An optical encoder sits on the back of a servo motor, and this ring carries its circuit board. Measure z rearward from the motor's flat rear face.

On that face stands a register 41.9 mm across and 3 high, a 3 mm dowel (radius 31, 210°, 2.5 proud) and M3 threads at radius 31 (60, 180, 300°). The encoder's cap seats at z 9 with a spigot 77.9 mm across and 3 long. Its four M3 screws pass through at (24, 40) and quarter turns into the motor. Both joints must be watertight to IP67, with O-rings 81 × 1.5.

The board's underside lies at z 19. It has 2.7 mm holes at radius 25.5 (0, 120, 240°) and 2.05 mm dowel holes at 90 and 270°. A 40 mm disc spins at z 15 to 16 and must stay clear.

Loads are only vibration. Quantity: 30,000 a year.

The board must sit square and centred over the disc, so everything that places it is on this one piece. It is die-cast in A380, then turned and drilled.

A 3.5 mm web lies flat on the motor. Its 42 mm bore centres on the register with 0.1 mm of play, and a 3.1 mm hole over the dowel sets the angle. Five posts rise from the web to z 19 and are faced together, so the board lies flat. Three are tapped M2.5; two are reamed for 2 mm dowels. They pass the disc with more than 2 mm to spare.

The rim is 9 mm high, with a groove 2 mm wide and 1.15 deep in each face, which squeezes the cord by 23 %. Each groove has a wall on both sides, so the ring stays put while the joint is closed. The cap's screws run through lugs outside the grooves and need no seal of their own.

CAD program (FreeCAD, mm):

```python
"""Encoder base.

z counts rearward from the motor's mounting face: the motor's rear face, the back of its rear bracket, lies at 101 here and is the brief's z 0.
"""

import math
import FreeCAD as App
import Part
from FreeCAD import Vector

BRACKET_BACK = 101
BASE_BACK = 110
STOCK = 0.5  # on faces that are machined
DRAFT = 1
CORE_DRAFT = 2
BARREL_R = 63
GLAND_DEPTH = 1.15
GLAND_W = 2
ENCODER_SEAL = 81
REGISTER_D, REGISTER_H, REGISTER_LEAD = 42, 3, 0.3  # it lies inside all the screws, so that the encoder base seats on one flat face
BASE_R = 44
LUG_OUT = 44.8
LUG_NEAR = 13
LUG_FAR = 28.5
CAP_SCREW = (24, 40)
DIMPLE, DIMPLE_D, DIMPLE_DEPTH = (-LUG_FAR, -36, 105), 2, 0.5
CAP_REGISTER_D, WEB_T = 78, 3.5
BASE_SCREW_R, POST_R, POST_D = 31, 25.5, 5.5
BOARD_DOWEL = 2
DOWEL_DEPTH = 3.5
BASE_DOWEL_HOLE = 3.1
ENCODER_BOARD_Z = 120

ORIGIN, X, Z = Vector(0, 0, 0), Vector(1, 0, 0), Vector(0, 0, 1)


def polar(radius, angle):
    return radius * math.cos(math.radians(angle)), radius * math.sin(math.radians(angle))


def turned(point, angle):
    """A point of the XY plane, turned about the axis."""
    c, s = polar(1, angle)
    return point[0] * c - point[1] * s, point[0] * s + point[1] * c


def lean(depth, angle=DRAFT):
    return depth * math.tan(math.radians(angle))


SIDES = (0, 90, 180, 270)
CAP_SCREWS = [turned(CAP_SCREW, a) for a in SIDES]
BASE_SCREWS = [polar(BASE_SCREW_R, a) for a in (60, 180, 300)]
POSTS = [polar(POST_R, a) for a in (0, 120, 240)]
DOWEL_POSTS = [polar(POST_R, a) for a in (90, 270)]
BASE_DOWEL_AT = polar(BASE_SCREW_R, 210)


def outline(corners, inset=0):
    """A wire in XY through corners (a, b) or (a, b, radius); a convex one can be inset."""
    points = [Vector(p[0], p[1], 0) for p in corners]
    bends = []
    for i, corner in enumerate(corners):
        p = points[i]
        back = (points[i - 1] - p).normalize()
        ahead = (points[(i + 1) % len(points)] - p).normalize()
        half = back.getAngle(ahead) / 2
        inward = (back + ahead).normalize()
        p = p + inward * (inset / math.sin(half))
        if len(corner) == 3:
            radius = corner[2] - inset
            run = radius / math.tan(half)
            middle = p + inward * (radius / math.sin(half) - radius)
            bends.append((p + back * run, middle, p + ahead * run))
        else:
            bends.append((p, None, p))
    edges = []
    for i, (start, middle, end) in enumerate(bends):
        if middle is not None:
            edges.append(Part.Arc(start, middle, end).toShape())
        edges.append(Part.LineSegment(end, bends[(i + 1) % len(bends)][0]).toShape())
    return Part.Wire(edges)


def round_piece(corners):
    """A round piece from its half section, with corners (radius, z)."""
    section = outline(corners).rotated(ORIGIN, X, 90)
    return Part.Face(section).revolve(ORIGIN, Z, 360)


def room(path):
    """What lies between a bore's path and the axis."""
    return round_piece([(0, path[0][1]), *path, (0, path[-1][1])])


def gland(bore, z):
    """An O-ring's groove, from the station z toward the encoder."""
    r = bore / 2
    return round_piece([(r, z), (r + GLAND_W, z), (r + GLAND_W, z + GLAND_DEPTH), (r, z + GLAND_DEPTH)])


def lug(z, height, angle, inner=30):
    """One of the four lugs that take the cap's screws."""
    corners = [(0, inner), (LUG_FAR, inner - 8), (LUG_FAR, LUG_OUT, 2.5), (LUG_NEAR, LUG_OUT, 2), (LUG_NEAR - 7, LUG_OUT - 4)]
    bottom = outline(corners).translated(Vector(0, 0, z))
    top = outline(corners, lean(height)).translated(Vector(0, 0, z + height))
    return Part.makeLoft([bottom, top], True, True).rotated(ORIGIN, Z, angle)


def tapped_hole(d, pitch, depth, drilled):
    """A blind tapped hole that goes down from the origin."""
    core = (d - pitch) / 2
    return round_piece([(0, 0), (d / 2, 0), (d / 2, -depth), (core, -depth), (core, -drilled), (0, -drilled - lean(core, 20))])


M25_BLIND = (2.5, 0.45, 6, 7.2)
REAMED = (0.2, DOWEL_DEPTH, DOWEL_DEPTH + 1)  # a dowel's hole: the reamer's stock, reamed, drilled


def core_pins(spots, d, z, length):
    """Tapered pins of a die, from the station z."""
    r, depth = d / 2, abs(length)
    direction = Vector(0, 0, math.copysign(1, length))
    return [Part.makeCone(r, r - lean(depth, CORE_DRAFT), depth, Vector(x, y, z), direction) for x, y in spots]


WEB_BACK = BRACKET_BACK + WEB_T
LUG_PINS = (CAP_SCREW, (17, 41.6))  # core the base's lugs


def base_bore(d, face, floor):
    """Path of a register's bore, from a face of the base inward."""
    r = d / 2
    return [(r + REGISTER_LEAD, face), (r, face + math.copysign(REGISTER_LEAD, floor - face)), (r, floor)]


BASE_FRONT_BORE = base_bore(REGISTER_D, BRACKET_BACK, WEB_BACK + STOCK)
BASE_REAR_BORE = base_bore(CAP_REGISTER_D, BASE_BACK, BASE_BACK - REGISTER_H - 0.3)


def base_body():
    """The whole casting before it is machined; the die parts at the front face."""
    front, r = BRACKET_BACK - STOCK, CAP_REGISTER_D / 2
    height = BASE_BACK + STOCK - front
    pins = core_pins([turned(p, a) for p in LUG_PINS for a in SIDES], 3, BASE_BACK + STOCK, -7)
    body = Part.makeCone(BASE_R, BASE_R - lean(height), height, Vector(0, 0, front))
    body = body.multiFuse([lug(front, height, side) for side in SIDES]).removeSplitter()
    body = body.cut(room([(REGISTER_D / 2 - 0.6, front), (REGISTER_D / 2 - 0.3, WEB_BACK), (r - 0.8, WEB_BACK, 1), (r - 0.4, BASE_BACK + STOCK)]))
    body = body.cut(pins)
    # five posts on the web carry the board: three for its screws, two for its dowels
    posts = core_pins(POSTS + DOWEL_POSTS, POST_D + 1, WEB_BACK, ENCODER_BOARD_Z + STOCK - WEB_BACK)
    return body.multiFuse(posts).removeSplitter()


def drill(x, y, d):
    """A hole right through the base."""
    return Part.makeCylinder(d / 2, 20, Vector(x, y, BRACKET_BACK - 5))


m25, reamed = tapped_hole(*M25_BLIND), tapped_hole(BOARD_DOWEL, *REAMED)
base = base_body().common(Part.makeCylinder(BARREL_R, ENCODER_BOARD_Z - BRACKET_BACK, Vector(0, 0, BRACKET_BACK)))
base = base.cut(room(BASE_FRONT_BORE))
base = base.cut(round_piece([(BARREL_R, BASE_BACK + 1), (BARREL_R, BASE_BACK), *BASE_REAR_BORE, (35, BASE_REAR_BORE[-1][1]), (35, BASE_BACK + 1)]))
for z in (BRACKET_BACK, BASE_BACK - GLAND_DEPTH):
    base = base.cut(gland(ENCODER_SEAL, z))

holes = [drill(x, y, 3.4) for x, y in CAP_SCREWS + BASE_SCREWS]
holes.append(drill(*BASE_DOWEL_AT, BASE_DOWEL_HOLE))
for spots, hole in ((POSTS, m25), (DOWEL_POSTS, reamed)):
    holes += [hole.translated(Vector(x, y, ENCODER_BOARD_Z)) for x, y in spots]
holes.append(Part.makeCylinder(DIMPLE_D / 2, DIMPLE_DEPTH, Vector(*DIMPLE), X))
base = base.cut(holes).removeSplitter()

result = base
Part.show(result)
```
